- Body of a two-jaw air gripper: holds cylinder, jaws and arm mounting. 400 a year.
- Datum: piston axis; z from the gripper's lowest face; jaws travel along x.
- Jaws: T-section, neck 15.92, bar 28.6 × 13.42, underside z 58.04, closed ends x ±60. One takes 1200 N upwards.
- Piston: bore 42, z 29.5 to 52, 8 bar; rod bush neck 18.035 above.
- Spring: 32 outside, seated at z 54.
- Cap: 63 long, top z 29.5; M5 at ±20.5/±21, dowels 3 at ±26/10, air at ±26.5/−9.
- Arm: face z 23; M6 at ±38.5/±10, dowels 5 at ±38.5/0.
- Pusher: 6.88 pins at ±38.5/±21.5, stopping at z 59, sprung from below; lands on z 81.
- Cover: M2.5 at ±10/±13.
- M7 ports: front, ±28.5/z 37.
- 4 mm switches: magnetic beside the piston, or proximity at ±54.5/0 under the jaws.

Cylinder and jaw guide must stay square to each other, so I cut both into one block. It is milled from aluminium 6061-T6 bar, then hard anodised, because piston seal and jaws run directly on it.

The T-slot is 16 wide at the neck and 29 × 13.5 at the bar. That leaves 0.08 mm of play across the neck and in the bar's height, of which anodising takes 0.025. All its running faces are finished in one set-up. The lips above the bar are 9.5 mm thick and share the 1200 N.

Six millimetres separate cylinder roof and slot floor, and 4 remain over the spring's seat. A width of 55 puts 6.5 mm beside the bore. The switch grooves reduce that to 3.7 mm, where 8 bar gives 0.8 × 21/3.7 = 4.5 MPa.

Each pin runs in a 7 mm bore 22 mm long. Below z 59 the bore widens to 7.9 mm, and that step is the pin's stop. The wall outside the guide is only 2.5 mm. The body is stepped in below the jaws, so proximity switches can enter from underneath.

The part in CadQuery (millimetres):

```python
"""Housing."""

import cadquery as cq
from math import radians, tan


class Drilling:
    """A hole: diameter, depth at full diameter, countersunk mouth, metric thread, its depth, and the point's angle."""

    def __init__(self, d, depth, mouth=0, thread=0, thread_depth=0, point=140):
        self.d, self.depth, self.mouth = d, depth, mouth
        self.thread, self.thread_depth = thread, thread_depth
        self.tip = round(d / 2 / tan(radians(point / 2)), 3)


def corners(x, y):
    return [(-x, -y), (x, -y), (x, y), (-x, y)]


def pair(x, other):
    return [(-x, other), (x, other)]


LENGTH, WIDTH, TOP_Z = 120, 55, 81
MID_LENGTH, STEP_Z, FOOT_Z = 94, 47, 23
CAP_LENGTH, CAP_Z = 63, 29.5
RECESS_LENGTH = CAP_LENGTH + 0.2
EDGE, SMALL_EDGE = 0.6, 0.4
NECK_W, SLOT_W, SLOT_H, SLOT_Z = 16, 29, 13.5, 58
LIP_Z = SLOT_Z + SLOT_H
BORE, BORE_LEAD, BORE_LEAD_L, ROOF_Z = 42, 0.6, 1, 52
BUSH_SEAT_D = 18
SEAT_EDGE = 0.3
BUSH_SEAL_SEAT = Drilling(20.8, 0.75, point=180)
CUP_D = 33
SPRING_SEAT_D, SPRING_SEAT_W, SPRING_SEAT_H = CUP_D, 5, 2
CAP_SCREW_AT, CAP_SCREW_THREAD = corners(20.5, 21), Drilling(4.2, 13, 5.4, 5, 10.5)
DOWEL_AT = pair(26, 10)
DOWEL_D = 3
DOWEL_SEAT = Drilling(DOWEL_D + 0.03, 4.5, 3.6)  # reamed in one holding with the cylinder bore; slip fits, the dowels are shut in
PORT_AT, PORT = pair(28.5, 37), Drilling(6, 21, 7.2, 7, 9)  # ISO 16030 M7 ports: the fitting seals on the flat front, 12 across
PURGE_Z, PURGE = 64.5, Drilling(4.2, 14, 0, 5, 10)  # M5 purge ports
CROSS_AT, CROSS = (24.5, 51.5), Drilling(3.3, 29.5, 4.3, 4, 9)  # plugged way from the right riser to the roof
PASSAGE_AT, PASSAGE_D = pair(26.5, -9), 3
RISERS = [Drilling(PASSAGE_D, z + 1.5 - CAP_Z) for z in (PORT_AT[0][1], CROSS_AT[1])]
INLET_D = 25
INLET_H = 3
UPPER_INLET_AT = (13, 0)
MOUNT_X = 38.5
SIDE_MOUNT_AT = pair(MOUNT_X, 45)
SIDE_MOUNT_HOLE, SIDE_COUNTERBORE = Drilling(5.5, WIDTH), Drilling(10, 14, 10.8, point=180)  # for ISO 4762 M5, only with the pusher's springs out
BASE_MOUNT_AT, BASE_MOUNT = corners(MOUNT_X, 10), Drilling(5, 15, 6.4, 6, 12)
BASE_DOWEL_AT, BASE_DOWEL = pair(MOUNT_X, 0), Drilling(5, 9, 5.6)  # H7, for ISO 2338 dowels
GROOVE_X, GROOVE_MOUTH, GROOVE_END_Z = 10, 2.5, 56  # C-slots for 4 mm round magnetic switches
GROOVE_D, GROOVE_SINK = 4.2, 2.6
GROOVE_AT = pair(GROOVE_X, GROOVE_SINK - WIDTH / 2)
GROOVE_HOLE = Drilling(GROOVE_D, GROOVE_END_Z - CAP_Z)
CLAMP_X = 54.5
CLAMP_AT, CLAMP_HOLE = pair(CLAMP_X, 53.5), Drilling(6, WIDTH, 6.8)  # for a proximity switch's cross clamp
SENSOR_AT, SENSOR_HOLE = pair(CLAMP_X, 0), Drilling(4.1, SLOT_Z - STEP_Z + 0.5)  # for 4 mm proximity switches, narrower than the 6 mm groove in the jaw's underside that holds the cam they read
ACCESSORY = Drilling(2.5, 7, 3.6, 3, 5.5)
TOP_ACCESSORY_AT, END_ACCESSORY_AT = corners(49, 22), pair(23, 74.5)
COVER_SCREW_AT = corners(10, 13)
COVER_THREAD = Drilling(2.05, 7, 2.8, 2.5, 5.5)
BAR_W = 12
PIN_AT, PIN_BORE = corners(MOUNT_X, (WIDTH - BAR_W) / 2), 7
PIN_STOP_Z = 59
PIN_GUIDE = Drilling(PIN_BORE, TOP_Z - PIN_STOP_Z, 7.6)
GREASE_POCKET_AT, GREASE_POCKET = corners(35, 22), Drilling(2.5, 3, 3.6)  # opens into each pin's guide
SPRING_BORE = Drilling(7.9, PIN_STOP_Z - FOOT_Z, point=180)
SPRING_PLUG_SEAT = Drilling(8.5, 8, 9.1, point=180)  # the plug is pressed home on its step, and the robot's adapter lies behind it
UP, DOWN, FRONT, REAR = (0, 0, 1), (0, 0, -1), (0, -1, 0), (0, 1, 0)


def symmetric(half):
    """A whole outline, anticlockwise, from its right half."""
    return half + [(-u, v) for u, v in reversed(half)]


def drill(hole, points, facing):
    """The cutters of a Drilling at each point of a face that looks toward facing."""
    r, wide = hole.d / 2, (hole.thread or hole.d) / 2
    side = [(hole.mouth / 2, 0), (wide, wide - hole.mouth / 2)] if hole.mouth else [(wide, 0)]
    if hole.thread:
        side += [(wide, -hole.thread_depth), (r, -hole.thread_depth)]
    outline = [(0, 0), *side, (r, -hole.depth), (0, -hole.depth - hole.tip)]
    cutter = cq.Workplane("XZ").polyline(outline).close().revolve(360, (0, 0), (0, 1)).val()
    return cq.Workplane().newObject(
        [cutter.moved(cq.Plane(origin=point, normal=facing).location) for point in points])


def at_z(points, z):
    return [(x, y, z) for x, y in points]


def at_y(points, y):
    return [(x, y, z) for x, z in points]


HOUSING_OUTLINE = symmetric([
    (RECESS_LENGTH / 2, CAP_Z), (RECESS_LENGTH / 2, FOOT_Z + EDGE), (RECESS_LENGTH / 2 + EDGE, FOOT_Z),
    (MID_LENGTH / 2 - EDGE, FOOT_Z), (MID_LENGTH / 2, FOOT_Z + EDGE), (MID_LENGTH / 2, STEP_Z),
    (LENGTH / 2 - EDGE, STEP_Z), (LENGTH / 2, STEP_Z + EDGE), (LENGTH / 2, TOP_Z - EDGE), (LENGTH / 2 - EDGE, TOP_Z)])


def slot_outline(grow=0.0):
    """The T-slot's section in y and z."""
    bar, neck, lip = SLOT_W / 2 + grow, NECK_W / 2 + grow, LIP_Z + grow
    return symmetric([(bar, SLOT_Z - grow), (bar, lip), (neck, lip), (neck, TOP_Z + 1)])


housing = (
    cq.Workplane("XZ")
    .polyline(HOUSING_OUTLINE).close()
    .extrude(WIDTH / 2, both=True)
    .faces("|Y").edges().chamfer(EDGE)
)

# T-slot, with chamfered lips and a lead-in at each end
lips = symmetric([(NECK_W / 2, TOP_Z - EDGE), (NECK_W / 2 + EDGE, TOP_Z)])
for outline in (slot_outline(), lips):
    housing = housing.cut(cq.Workplane("YZ").polyline(outline).close().extrude(LENGTH / 2, both=True))
for side in (-1, 1):
    lead_in = (
        cq.Workplane("YZ", origin=(side * (LENGTH / 2 - SMALL_EDGE), 0, 0))
        .polyline(slot_outline()).close()
        .workplane(offset=side * SMALL_EDGE)
        .polyline(slot_outline(SMALL_EDGE)).close()
        .loft(ruled=True)
    )
    housing = housing.cut(lead_in)

# Cylinder bore, spring seat, and the seats of the rod bush and its O-ring
bore, bush, seat, ring = BORE / 2, BUSH_SEAT_D / 2, SPRING_SEAT_D / 2, ROOF_Z + BUSH_SEAL_SEAT.depth
cylinder = (
    cq.Workplane("XZ")
    .polyline([
        (0, CAP_Z), (bore + BORE_LEAD, CAP_Z), (bore, CAP_Z + BORE_LEAD_L), (bore, ROOF_Z),
        (seat, ROOF_Z), (seat, ROOF_Z + SPRING_SEAT_H),
        (seat - SPRING_SEAT_W, ROOF_Z + SPRING_SEAT_H), (seat - SPRING_SEAT_W, ROOF_Z),
        (BUSH_SEAL_SEAT.d / 2, ROOF_Z), (BUSH_SEAL_SEAT.d / 2, ring), (bush + SEAT_EDGE, ring),
        (bush, ring + SEAT_EDGE), (bush, SLOT_Z), (0, SLOT_Z)])
    .close()
    .revolve(360, (0, 0), (0, 1))
)
housing = housing.cut(cylinder)

# Air ways
inlet = cq.Workplane("XY", origin=(*UPPER_INLET_AT, ROOF_Z - INLET_H)).circle(INLET_D / 2).extrude(INLET_H)
housing = (
    housing.cut(inlet)
    .cut(drill(PORT, at_y(PORT_AT, -WIDTH / 2), FRONT))
    .cut(drill(CROSS, at_y([CROSS_AT], -WIDTH / 2), FRONT))
)
for riser, point in zip(RISERS, at_z(PASSAGE_AT, CAP_Z)):
    housing = housing.cut(drill(riser, [point], DOWN))
housing = (
    housing.cut(drill(PURGE, [(0, -WIDTH / 2, PURGE_Z)], FRONT))
    .cut(drill(PURGE, [(0, WIDTH / 2, PURGE_Z)], REAR))
)

# Cap, cover and pusher
housing = (
    housing.cut(drill(CAP_SCREW_THREAD, at_z(CAP_SCREW_AT, CAP_Z), DOWN))
    .cut(drill(DOWEL_SEAT, at_z(DOWEL_AT, CAP_Z), DOWN))
    .cut(drill(COVER_THREAD, at_z(COVER_SCREW_AT, TOP_Z), UP))
    .cut(drill(SPRING_BORE, at_z(PIN_AT, FOOT_Z), DOWN))
    .cut(drill(SPRING_PLUG_SEAT, at_z(PIN_AT, FOOT_Z), DOWN))
    .cut(drill(GREASE_POCKET, at_z(GREASE_POCKET_AT, TOP_Z), UP))
    .cut(drill(PIN_GUIDE, at_z(PIN_AT, TOP_Z), UP))
)

# Mounting holes
housing = (
    housing.cut(drill(BASE_MOUNT, at_z(BASE_MOUNT_AT, FOOT_Z), DOWN))
    .cut(drill(BASE_DOWEL, at_z(BASE_DOWEL_AT, FOOT_Z), DOWN))
    .cut(drill(SIDE_COUNTERBORE, at_y(SIDE_MOUNT_AT, -WIDTH / 2), FRONT))
    .cut(drill(SIDE_MOUNT_HOLE, at_y(SIDE_MOUNT_AT, -WIDTH / 2), FRONT))
    .cut(drill(ACCESSORY, at_z(TOP_ACCESSORY_AT, TOP_Z), UP))
)
for side in (-1, 1):
    housing = housing.cut(
        drill(ACCESSORY, [(side * LENGTH / 2, y, z) for y, z in END_ACCESSORY_AT], (side, 0, 0)))

# Sensor seats and grooves
groove_mouths = (
    cq.Workplane("XZ", origin=(0, -WIDTH / 2, 0))
    .pushPoints(pair(GROOVE_X, GROOVE_END_Z / 2))
    .slot2D(GROOVE_END_Z, GROOVE_MOUTH, 90)
    .extrude(-GROOVE_SINK)
)
housing = (
    housing.cut(drill(CLAMP_HOLE, at_y(CLAMP_AT, -WIDTH / 2), FRONT))
    .cut(drill(SENSOR_HOLE, at_z(SENSOR_AT, STEP_Z), DOWN))
    .cut(drill(GROOVE_HOLE, at_z(GROOVE_AT, CAP_Z), DOWN))
    .cut(groove_mouths)
)

result = housing
```
